- Carries the coil of a weighing cell in a magnet's ring gap, and hangs from a lever.
- Datum: the magnet's axis, and the lower face of the pole plate (z = 0).
- Inside it: the pole plate, 34 mm in diameter, up to z = 7.5. Outside it: a bore of 43 mm.
- Coil: 550 turns of 0.12 mm enamelled wire, 7 mm high, 37.6 mm inside and 41.2 mm outside, from z = 0.8. It is wound in place and baked.
- The lever's underside is at z = 13.5; an M3 screw comes down through it on the axis.
- During assembly a 2.5 mm pin passes down the axis into the pole plate.
- It moves 0.6 mm up and down and must touch nothing.
- Coil force about 1 N, heat about 0.2 W. The shape must not creep.
- 3,000 a year.

Only 4.5 mm lies between pole plate and bore, and the coil takes 1.8 mm of it, so the former must be thin and round. I turn it from 6061 aluminium. It is non-magnetic, spreads the coil's heat and doesn't creep as a plastic bobbin would. As a closed metal ring in the field it also damps the lever's movement.

The wall under the winding is 0.8 mm, with a 36 mm bore: 1 mm clear of the pole plate. The cheeks are 41.4 mm across, 0.8 mm clear of the outer bore and just proud of the wire. 

A 1.5 mm web closes the top. Its underside is at z = 9, so 0.9 mm remains over the pole plate at the lowest position. A 10 mm hub rises to the lever. Its M3 thread runs right through, and the thread's 2.5 mm core guides the centring pin.

The part in FreeCAD (millimetres):

```python
"""Coil former."""

import FreeCAD as App
import Part
from FreeCAD import Vector

BEAM_UNDER = 57
FORMER_BORE, FORMER_D, FORMER_Z, FORMER_H, FORMER_TOP, HUB_D, COIL_BORE, COIL_H, CHEEK_T = 36, 41.4, 43.5, 10.5, 1.5, 10, 37.6, 7, 0.8

winding = Part.makeCylinder((FORMER_D + 1) / 2, COIL_H, Vector(0, 0, CHEEK_T)).cut(
    Part.makeCylinder(COIL_BORE / 2, COIL_H, Vector(0, 0, CHEEK_T))
)
hub = Part.makeCylinder(HUB_D / 2, BEAM_UNDER - FORMER_Z)
bore = Part.makeCylinder(FORMER_BORE / 2, FORMER_H - FORMER_TOP)
hole = Part.makeCylinder(1.5, BEAM_UNDER - FORMER_Z)

result = (
    Part.makeCylinder(FORMER_D / 2, FORMER_H)
    .cut(winding)
    .fuse(hub)
    .cut(bore)
    .cut(hole)
    .removeSplitter()
)
Part.show(result)
```
